The blade beam of our guillotine shear slides up and down in an open-topped slot at each end. I need a tie that keeps the two posts beside the slot from spreading.

Each post is 50 mm wide and the slot 60 mm. In their outer face, 8 mm below the tops, are two M8 threads 120 mm apart, 12 mm deep. Spacers 2 mm thick and 15 mm in diameter lie on them. The beam's slider is flush with that outer face, can float 0.5 mm outward, and its top rises from 90 mm below the posts' tops to 24 mm above them at the top of its stroke. It must never touch the tie.

The leaning drive links drag the beam forward with up to 1,954 x 72 / 203 = 693 N; assume the tie takes it all. It sits in the open, in dusty workshops, near the operator's hands. Two per machine makes 600 a year.

Because the slider rises 24 mm above the posts, a tie inside the slot or over its top would be hit. It therefore lies across the outside, on the spacers, where the slider passes it by 2 mm, or 1.5 mm at the end of its float.

That leaves a danger to fingers. With the beam down, the slot is open for 72 mm between the slider's top and the tie's lower edge, and the rising slider can shear a finger put in there. I therefore ask the sliders' designer to make both 80 mm taller: their tops then never sink more than 10 mm below the posts' tops, while the tie reaches down 18 mm, so the opening never forms. They will rise 104 mm above the posts, still clear of the tie. They add 3.4 kg to the beam, or 33 N, and its gas springs have 45 N to spare. The tie suits them as it is, and must not be fitted over the shorter ones.

It is a flat bar, 150 x 20 x 8 mm, laser-cut from S235 with two 9 mm holes 120 mm apart. The weakest section is at a hole, where 11 x 8 mm remain. The direct pull there is 693 / 88 = 8 N/mm². The bar's middle stands 6 mm off the posts, and that offset adds about 35 N/mm² of bending, so S235 is ample.

The ends stop 5 mm inside the posts' edges. The corners have a 4 mm radius and the cut edges are tumbled before painting, because hands come near. An M8 x 20 screw passes bar and spacer and keeps 10 mm in the thread.

The part in build123d (millimetres):

```python
"""Strap. The origin is the bar's middle, 6 mm off the posts' outer face and 8 mm below their tops; z is up."""

from build123d import *

CORNER_R = 4
LAND = 5  # from each end of the strap to the post's edge
POST_Y = 80
STRAP_H = 20
STRAP_T = 8
STRAP_SCREW_Y = 60
CLEAR = {6: 6.6, 8: 9, 10: 11, 12: 13.5}

with BuildPart() as strap:
    with BuildSketch(Plane.YZ):
        RectangleRounded(2 * (POST_Y - LAND), STRAP_H, CORNER_R)
        with GridLocations(2 * STRAP_SCREW_Y, 0, 2, 1):
            Circle(CLEAR[8] / 2, mode=Mode.SUBTRACT)
    extrude(amount=STRAP_T / 2, both=True)

result = strap.part
```
